- What it does: holds a drive wheel's hub on its shaft, under one central screw.
- Datum: the hub's outer end face, on the axle.
- Hub: aluminium, boss 32 mm across, bore 17 mm with a 0.5 mm chamfer at its inner end only, and a 5 mm keyway.
- Shaft: ends 1 mm inside the datum, so that the hub is always what gets clamped. It has an M6 thread 14 mm deep.
- Screw: M6, tightened to 8 N m, about 6.7 kN.
- Room: the vehicle's side wall stands 10 mm outside the datum. Nothing should catch on it when the skin is lifted off.
- Dusty, indoors. It comes off at each tyre change.
- Quantity: 800 a year.

The washer bridges the 17 mm bore and presses on the aluminium round it. At 26 mm outside, the contact ring less the keyway is about 290 mm². The screw's 6.7 kN then gives 23 MPa, which the hub bears at every refit.

It is 5 mm thick, so a countersunk M6 head lies flush. The 13.4 mm countersink is 3.4 deep and leaves 1.6 mm of straight 6.6 mm hole below it. With the head sunk, everything ends 5 mm outside the hub, half of the room to the side wall. The outer edge has a 1 mm chamfer, so the skin slides past.

It is turned from free-cutting bar: countersunk, drilled, turned and parted off in one go. Zinc plating keeps it from rusting on to the hub between tyre changes.

The model, in CadQuery:

```python
"""Wheel washer."""

import cadquery as cq

CLEAR = {2.5: 2.9, 3: 3.4, 4: 4.5, 5: 5.5, 6: 6.6}
SINK = 2.24  # ISO 10642 head, in diameters
WASHER_D, WASHER_T = 26, 5


washer = (
    cq.Workplane("XY")
    .circle(WASHER_D / 2)
    .extrude(WASHER_T)
    .faces(">Z")
    .edges()
    .chamfer(1)
    .faces(">Z")
    .workplane()
    .cskHole(CLEAR[6], 6 * SINK, 90)
)

result = washer
```
